- Lower half of a small robot's greased gearbox. It also roofs the well in which a wheel turret swivels.
- Datum: main-shaft axis, z from the floor.
- Base: well rim at z 20.8, bore 41.6; screw bosses at (24, 0), (-23, -13.5), (-14.5, 19).
- Turret: journal 5.8 in diameter up to z 24.2; a ring of 9 mean diameter, 0.9 wide, pushes up at z 20.8 with up to 50 N.
- Gear pins 2 × 12 at x -11.75 and -22.25, feet at z 21.6; gears begin at z 24.4.
- Motor 20 × 15 × 25 along y: axis x -29.25, z 29.5, front face y 7.5, nose 6.
- Cover: joint at z 29.5, screws at (-37.4, 1.5), (-43.5, 27), (-6, -13), (4, 12.8).
- Circuit board: screw at (-8.5, 19.7), underside z 28.
- 200,000 a year.

One ABS moulding fixes the turret, gears and motor to each other, so their centre distances depend mostly on one tool and not on assembly. A 1.2 plate closes the well, and a ring under it, 41.1 across, centres it in the 41.6 bore. The turret's push lifts the tray, so the three base screws hold it down, with up to 22 N on one of them. On the thrust ring 50 N makes 50 / (π × 9 × 0.9), or 2.0 MPa, which greased ABS can take for a moment.

A collar with a 6.0 bore guides the journal over about 3 mm of height. The gear pins stand in blind holes, with 0.8 of plastic under them, in posts that also seat the gears. The walls end at the motor's axis, so motor and gears drop in from above. The motor has 0.1 to 0.2 of room at each side. Collars on the four cover bosses align the cover, and a separate post lifts the board's screw to z 28.

The part in build123d (millimetres):

```python
"""Gearbox tray."""

from math import radians, tan
from build123d import *

CUT = Mode.SUBTRACT
DRAFT = 1
THIN = 1.2
GAP = 0.2
LEAD = 0.3
SCREW_D = 2.3
PILOT_D = 1.8
CLEAR_D = 2.5
BOSS_D = 5
SPIGOT_D = 3.6
SPIGOT_H = 1
EAR_D = 6.2
TURRET_AT = (0, -55.5)
TURRET_WELL_R = 21
JOURNAL_D = 5.8
SHAFT_D = 2
HUB_D = 4.6
MODULE = 0.5
WORM_PITCH_D = 5
WHEEL_TEETH, PINION_TEETH, MIDDLE_TEETH, OUTPUT_TEETH = 18, 12, 30, 17
PULLEY_TEETH = 20
TRAY_Z = 20.8
TRAY_FLOOR_Z = TRAY_Z + THIN
MOTOR_SIZE = (20, 15, 25)  # size 130 motor
MOTOR_Z = TRAY_FLOOR_Z + MOTOR_SIZE[1] / 2
SEAT_Z = 24.3
GEAR_PIN_Z = 21.6
MIDDLE_X = -MODULE * (OUTPUT_TEETH + MIDDLE_TEETH) / 2
WORM_WHEEL_X = MIDDLE_X - MODULE * (MIDDLE_TEETH + PINION_TEETH) / 2
WORM_X = WORM_WHEEL_X - (MODULE * WHEEL_TEETH + WORM_PITCH_D) / 2
MOTOR_FACE_Y = 7.5
TWIN_X = MODULE * PULLEY_TEETH
CHAMBER = (WORM_X - 4.2, TWIN_X + 4.5, 9)
GEARBOX_EARS = [((-37.4, 1.5), 0), ((-43.5, 27), 0), ((-6, -13), 90), ((4, 12.8), -90)]
DRIVE_SCREWS = [(24, 0), (-23, -13.5), (-14.5, 19)]
BOARD_Z = 28
BOARD_SCREWS = [(-8.5, -35.8), (63, 10)]


def lean(height, angle=DRAFT):
    return abs(height) * tan(radians(angle))


def disc(d, at=(0, 0)):
    with BuildSketch() as sketch:
        with Locations(at):
            Circle(d / 2)
    return sketch.sketch


def patch(x0, x1, y0, y1, r=0):
    with BuildSketch() as sketch:
        with Locations(((x0 + x1) / 2, (y0 + y1) / 2)):
            RectangleRounded(abs(x1 - x0), abs(y1 - y0), r) if r else Rectangle(abs(x1 - x0), abs(y1 - y0))
    return sketch.sketch


def outline(points, plane=Plane.XY):
    with BuildSketch(plane) as sketch:
        Polygon(*points, align=None)
    return sketch.sketch


def prism(sketch, z0, z1, draft=DRAFT, mode=Mode.ADD):
    """Extrudes the sketch from z0 to z1, narrowing on the way by the draft."""
    with BuildPart() as solid:
        for face in sketch.faces():
            extrude(face if face.normal_at().Z > 0 else -face, amount=abs(z1 - z0), taper=draft)
        if z1 < z0:
            mirror(about=Plane.XY, mode=Mode.REPLACE)
    add(solid.part.moved(Pos(0, 0, z0)), mode=mode)


def turned(profile, at=(0, 0), mode=Mode.ADD):
    """Revolves a profile of (r, z) about an upright axis; a third number rounds that corner."""
    with BuildPart() as solid:
        with BuildSketch(Plane.XZ) as section:
            Polygon(*[p[:2] for p in profile], align=None)
            for r, z, radius in [p for p in profile if len(p) == 3]:
                fillet(section.vertices().sort_by_distance((r, z, 0))[0], radius)
        revolve(axis=Axis.Z)
    add(solid.part.moved(Pos(*at)), mode=mode)


def post(d, z0, z1, at=(0, 0), draft=DRAFT, mode=Mode.ADD):
    """A round post or hole rooted at z0, d across at its tip z1."""
    turned([(0, z0), (d / 2 + lean(z1 - z0, draft), z0), (d / 2, z1), (0, z1)], at, mode)


def bore(d, mouth, end, at=(0, 0), through=False):
    """A straight moulded hole with a lead-in at its mouth, or at both ends."""
    r, step = d / 2, LEAD if end > mouth else -LEAD
    far = [(r, end - step), (r + LEAD, end)] if through else [(r, end)]
    turned([(0, mouth), (r + LEAD, mouth), (r, mouth + step), *far, (0, end)], at, CUT)


def pilot(mouth, end, at=(0, 0), mode=CUT, screw=SCREW_D):
    """A drafted pilot hole for a tapping screw."""
    r, step = PILOT_D * screw / SCREW_D / 2 + 0.03, LEAD if end > mouth else -LEAD
    turned([(0, mouth), (r + LEAD, mouth), (r, mouth + step), (r - lean(end - mouth, 0.55), end), (0, end)], at, mode)


def spigot(at, z, way=1):
    """The collar on a screw boss that locates the piece above, or with way = -1 the piece below."""
    r, tip = SPIGOT_D / 2, z + way * SPIGOT_H
    turned([(0, z), (r, z), (r, tip - way * GAP), (r - GAP, tip), (0, tip)], at)


def along(plane, sketch, start, end, mode=Mode.ADD):
    """Extrudes a flat sketch square to a plane, from one offset to another."""
    extrude(plane.offset(start) * sketch, amount=end - start, dir=plane.z_dir, mode=mode)


def motor_bay(grow=0):
    half = MOTOR_SIZE[0] / 2 + 0.1 + grow
    return patch(WORM_X - half, WORM_X + half, MOTOR_FACE_Y - 0.1 - grow, MOTOR_FACE_Y + MOTOR_SIZE[2] + 0.1 + grow, grow)


def gear_chamber(grow=0):
    with BuildSketch() as sketch:
        add(patch(CHAMBER[0] - grow, CHAMBER[1] + grow, -CHAMBER[2] - grow, CHAMBER[2] + grow))
        fillet(sketch.vertices().group_by(Axis.X)[-1], 7 + grow)
        fillet(sketch.vertices().group_by(Axis.X)[0], 3 + grow)
    return sketch.sketch


def gear_room():
    with BuildSketch() as sketch:
        add(gear_chamber())
        add(motor_bay(THIN), mode=CUT)
    return sketch.sketch


def lug_outline(at, toward, d):
    """A round-ended lug that reaches from a screw to the wall beside it."""
    with BuildSketch() as sketch:
        with Locations(Pos(*at) * Rot(0, 0, toward)):
            Circle(d / 2)
            Rectangle(3.7, d, align=(Align.MIN, Align.CENTER))
    return sketch.sketch


def motor_openings(mode=CUT):
    """Seat for the motor's nose and window for its terminals, shared by tray and cover."""
    along(Plane.XZ, disc(6.2, (WORM_X, MOTOR_Z)), -MOTOR_FACE_Y - 1, -MOTOR_FACE_Y + 2, mode)
    rear = MOTOR_FACE_Y + MOTOR_SIZE[2]
    window = [(WORM_X + x, MOTOR_Z + z) for x, z in ((-9.4, 0), (-9, -5.2), (9, -5.2), (9.4, 0), (9, 5.2), (-9, 5.2))]
    along(Plane.XZ, outline(window), -rear - 2, -rear + 1, mode)


board_post = (BOARD_SCREWS[0][0] - TURRET_AT[0], BOARD_SCREWS[0][1] - TURRET_AT[1])
with BuildPart() as tray:
    # Plate that shuts the turret well
    with BuildSketch(mode=Mode.PRIVATE) as plate:
        Circle(TURRET_WELL_R + THIN)
        with Locations(DRIVE_SCREWS[0], DRIVE_SCREWS[2], board_post):
            Circle(EAR_D / 2)
        add(patch(DRIVE_SCREWS[1][0] - EAR_D / 2, 0, DRIVE_SCREWS[1][1] - EAR_D / 2, 0, EAR_D / 2))
    prism(plate.sketch, TRAY_Z, TRAY_FLOOR_Z, 0)
    turned([(19.5, TRAY_Z), (TURRET_WELL_R - 0.45, TRAY_Z), (TURRET_WELL_R - 0.45, TRAY_Z - 0.6), (TURRET_WELL_R - 0.75, TRAY_Z - 1), (19.6, TRAY_Z - 1)])
    # Gear chamber, motor bay and screw lugs
    prism(gear_chamber(THIN + 0.15), TRAY_Z, MOTOR_Z)
    prism(motor_bay(THIN + 0.25), TRAY_Z, MOTOR_Z)
    for at, toward in GEARBOX_EARS:
        prism(lug_outline(at, toward, BOSS_D + 0.2), TRAY_Z, MOTOR_Z)
        spigot(at, MOTOR_Z)
        pilot(MOTOR_Z + SPIGOT_H, TRAY_FLOOR_Z, at)
    prism(gear_room(), MOTOR_Z, TRAY_FLOOR_Z, DRAFT, CUT)
    prism(motor_bay(0.1), MOTOR_Z, TRAY_FLOOR_Z, 0.75, CUT)
    motor_openings()
    # Collar for the turret, and seats for the gear pins
    post(JOURNAL_D + 2.6, TRAY_FLOOR_Z, SEAT_Z)
    bore(JOURNAL_D + GAP, TRAY_Z, SEAT_Z)
    for x in (MIDDLE_X, WORM_WHEEL_X):
        post(HUB_D, TRAY_FLOOR_Z, SEAT_Z, (x, 0))
        bore(SHAFT_D, SEAT_Z, GEAR_PIN_Z, (x, 0))
    post(BOSS_D, TRAY_FLOOR_Z, BOARD_Z, board_post)
    pilot(BOARD_Z, TRAY_Z, board_post)
    for at in DRIVE_SCREWS:
        post(CLEAR_D, TRAY_Z, TRAY_FLOOR_Z, at, 0, CUT)

result = tray.part
```
